A 60 mm fan draws about 19 m³/h into a mains-powered instrument through its rear panel, and the user must be able to change the dust filter from outside without loosening the fan. Design the guard that holds this filter, cut to suit from 4 mm foam, against the panel and keeps fingers out. Measured from the fan's centre, the panel has a round opening of 54 mm with a diagonal cross of 3 mm bars, and four M4 threads, flush with its outer face, on a 50 mm square; the housing's edge begins 31 mm above the centre. The guard is wiped with water, ethanol and dilute bleach, has to suit an enclosure to IEC 61010-1, and is needed 1,000 times a year.

The guard is a shallow box, 60 mm square and 6 mm high, that traps the foam against the panel. It is injection-moulded in flame-rated ABS, as it belongs to the enclosure of a mains device.

A room 4 mm deep and 56 mm wide takes the foam. The 2 mm rim round it rests on the panel, so air has to enter through the filter. The corners are solid, and carry the clamping of four countersunk M4 screws past the foam. Taking out those four frees guard and filter. It also bares the fan: the openings between the panel's bars are about 20 mm wide, enough for a finger, so the instructions must have the mains plug pulled first.

The grille is 2 mm thick: three rings and their spokes, all 1.6 mm wide at the back and 1.7 mm at the front. The gaps between rings are at most 6.3 mm, too narrow for a finger. About 20 cm² stays open, as much as in the panel behind, so the guard isn't the tighter of the two.

Outer walls and filter room have 1° of draft and both open toward the back, where the mould parts. The screw holes widen toward the front, as the other half of the mould forms them. The grille's windows have 1° too and widen toward the back: straight ones would drag on the mould's core over their whole 2 mm as it draws out.

The model, in build123d:

```python
"""Fan guard."""

from build123d import *

FAN_SIZE = 60
FAN_PITCH = 50
GUARD_H, GUARD_T, GUARD_RINGS, GUARD_BAR, GUARD_BOSS = 6, 2, (7.7, 15.6, 23.5), 1.6, 10
CUT = Mode.SUBTRACT


def square(x, y, pitch):
    return [(x + i * pitch / 2, y + j * pitch / 2) for i in (-1, 1) for j in (-1, 1)]


def outline(points, r=0):
    """A face through the corners, which are rounded to r."""
    face = Face(Wire.make_polygon(points))
    face = face if face.normal_at().Z > 0 else Face(Wire.make_polygon(points[::-1]))
    return face.fillet_2d(r, face.vertices()) if r else face


def turned(*profile):
    """A solid of revolution about z, from (radius, z) corners."""
    with BuildPart() as part:
        with BuildSketch(Plane.XZ):
            add(outline(profile))
        revolve(axis=Axis.Z)
    return part.part


def filter_plan(inset):
    with BuildSketch(mode=Mode.PRIVATE) as plan:
        Rectangle(*[FAN_SIZE - 2 * (GUARD_T + inset)] * 2)
        with Locations(square(0, 0, FAN_PITCH + GUARD_BOSS)):
            RectangleRounded(*[2 * (GUARD_BOSS + inset)] * 2, GUARD_BOSS / 2 + inset, mode=CUT)
    return plan.sketch


def bar(x):
    """The section of a ring or spoke, widest in front: 0.035 a side is 1 degree over the grille's 2 mm."""
    back, half = GUARD_H - GUARD_T, GUARD_BAR / 2
    front = half + 0.035
    return [(x - half, back), (x + half, back), (x + front, GUARD_H), (x - front, GUARD_H)]


spoke = extrude(Plane.YZ * outline(bar(0)), FAN_SIZE)
with BuildPart() as windows:  # widest at the back, where the core draws out
    with BuildSketch(Plane.XY.offset(GUARD_H - GUARD_T)):
        add(filter_plan(0.8))
    extrude(amount=GUARD_T, taper=1)
    for r in GUARD_RINGS:
        add(turned(*bar(r)), mode=CUT)
    with PolarLocations(0, 4, 45):
        add(spoke, mode=CUT)
    with PolarLocations(GUARD_RINGS[-1], 4):
        add(spoke, mode=CUT)

corners = square(0, 0, FAN_PITCH)
with BuildPart() as guard:
    with BuildSketch():
        RectangleRounded(FAN_SIZE, FAN_SIZE, 4.5)
    extrude(amount=GUARD_H, taper=1)
    with BuildSketch():
        add(filter_plan(0))
    extrude(amount=GUARD_H - GUARD_T, taper=1, mode=CUT)
    add(windows.part, mode=CUT)
    with Locations(corners):  # countersunk, with draft
        add(turned((0, 0), (2.2, 0), (2.3, GUARD_H - 1.7), (4, GUARD_H), (0, GUARD_H)), mode=CUT)

result = guard.part
```
